- Carries thrust from an air cylinder's piston to its tool bar; two work side by side.
- Datum: the seat floor in the piston. The floor of the bar's seat is 41.35 mm away. Both seats are 6.35 mm across, 7.62 mm deep in the piston and 3.18 mm in the bar.
- Each end is held by an 8-32 screw, which reaches 6.7 mm past the seat floor at the piston and 7.5 mm at the bar.
- Slides in a bronze bush of 6.375 mm bore, through a nitrile O-ring 6.07 × 1.78 mm in a groove 9.2 mm across. The rod is pushed through the fitted ring at assembly.
- Load on each: 395 N of push from the air, and about 1.55 kN when the payload hits a stop: pull with the bar out, push with it in.
- Moist air, grease, up to 300 mm/s.
- 2,400 a year.

A sliding seal wants a hard, smooth, rustproof surface, so the rod is 303 stainless, turned, ground to 6.30 mm and chromed. The 0.02 mm of chrome brings it to 6.32 mm: 0.055 mm of clearance in the bush and 0.03 mm in the seats.

Its length is the distance between the seat floors, 41.35 mm, so it bears on both and passes thrust directly.

Each end is tapped 8-32 to 9.1 mm, deeper than either screw reaches, with the drilling 1.8 mm deeper for the tap. The thread leaves a 1.07 mm wall, 17.5 mm² of metal. The 1.55 kN pull at a stop stresses that to 88 MPa. The push goes through the tip's end face, only 12.0 mm², on top of the screw's 2.4 kN of preload: up to 3.95 kN, or 328 MPa. Annealed 303 yields at about 240 MPa, so the rod must be turned from cold-drawn bar with a yield of at least 400 MPa.

A 20° ramp 0.8 mm long takes each tip down to 5.7 mm. The 9.2 mm groove closes the O-ring to about 5.6 mm, so the tip meets only its rounded inner edge, and the ramp spreads it. Both ends are the same, so either can go first.

CAD program (CadQuery, mm):

```python
"""Rod. Alike at both ends."""

from math import radians, tan
import cadquery as cq

IN = 25.4
stroke = 0.75 * IN
ramp_angle = 20
no8_d = 0.164 * IN
no8_drill = 3.45
front_t = 0.5 * IN
boss_depth = 3.1
piston_seat_depth = 0.3 * IN
bar_gap = 0.075 * IN  # above the front head when retracted
bar_seat_depth = 0.125 * IN
rod_fit_d = 0.25 * IN  # reamed seats in piston and bar: 0.03 of play at most, less than in the bushings
rod_d = rod_fit_d - 0.05  # as ground; the chrome adds 0.02
rod_length = piston_seat_depth + stroke + front_t - boss_depth + bar_gap + bar_seat_depth
rod_thread, rod_drill_depth = 0.36 * IN, 0.43 * IN
rod_ramp = 0.8  # passes the rod seal
drill_angle = 140


def half_section(*corners):
    """A closed outline of (radius, z) corners, to revolve about Z."""
    return cq.Workplane("XZ").polyline(corners).close()


r, tip = rod_d / 2, rod_d / 2 - rod_ramp * tan(radians(ramp_angle))
point = no8_drill / 2 / tan(radians(drill_angle / 2))
end = [(0, rod_drill_depth + point), (no8_drill / 2, rod_drill_depth), (no8_drill / 2, rod_thread), (no8_d / 2, rod_thread),
       (no8_d / 2, 0), (tip, 0), (r, rod_ramp)]
rod = half_section(*end, *[(x, rod_length - z) for x, z in reversed(end)]).revolve(360, (0, 0, 0), (0, 1, 0))

result = rod
```
